Three M12 bolts share a pocket in a flange that carries welding current. This piece keeps the bolts' heads, and the steel plate under them, from touching the flange.

- Pocket: 52 mm across, 22 deep, flat floor.
- The bolts stand on a 12 mm radius round the pocket's centre, 120° apart. Insulating sleeves of 15 mm come up round them, 1.5 mm above the pocket's floor.
- Steel plate under the heads: 48 mm across, 6 thick.
- Heads 12 mm high, with caps of 1.5 mm on top. Spatter must not bridge from heads to flange.
- Another part closes the pocket, so nothing may stand out of it.
- Clamping load: 100 kN from the three bolts together.
- 600 a year.

The floor takes the whole clamping load, so I start there. Less its three holes of 15.5 mm, the steel plate bears on about 1,240 mm², and 100 kN makes 80 MPa. Phenolic laminate takes that across its layers, so the cup is turned from a disc of sheet, with the layers parallel to the floor.

The floor is 2 mm thick, kept thin so that it settles little under the bolts. The sleeves end 0.5 mm below its top, so the plate presses on the floor and not on them.

Height is a sum: 2 for the floor, 6 for the plate, 12 for the heads and 1.5 for the caps make 21.5 mm, which stays 0.5 below the pocket's edge. The wall shrouds everything up to the caps. It is 1.6 mm thick, 51.6 outside to drop into the pocket and 48.4 inside to take the plate.

The model, in OpenSCAD:

```openscad
// Bolt cup.

$fn = 96;

LEAD_IN = 1;

function polar(radius, angle) = [radius * cos(angle), radius * sin(angle)];

GROUP_BOLTS = [for (k = [0:2]) polar(12, 180 + 120 * k)];  // round the pocket's centre
CUP_D = 51.6;
CUP_BORE = 48.4;
CUP_FLOOR = 2;
CUP_H = 21.5;
COLLAR_HOLE = 15.5;
eps = 0.01;

// Holes along z, open at both ends.
module bore(points, d, start, end) {
    for (p = points)
        translate([p[0], p[1], start - eps])
            cylinder(d = d, h = end - start + 2 * eps);
}

outside = CUP_D / 2;
inside = CUP_BORE / 2;
c = LEAD_IN / 2;

difference() {
    rotate_extrude()
        polygon([
            [0, 0],
            [outside - c, 0],
            [outside, c],
            [outside, CUP_H],
            [inside + c, CUP_H],
            [inside, CUP_H - c],
            [inside, CUP_FLOOR],
            [0, CUP_FLOOR]
        ]);
    bore(GROUP_BOLTS, COLLAR_HOLE, 0, CUP_FLOOR);
}
```
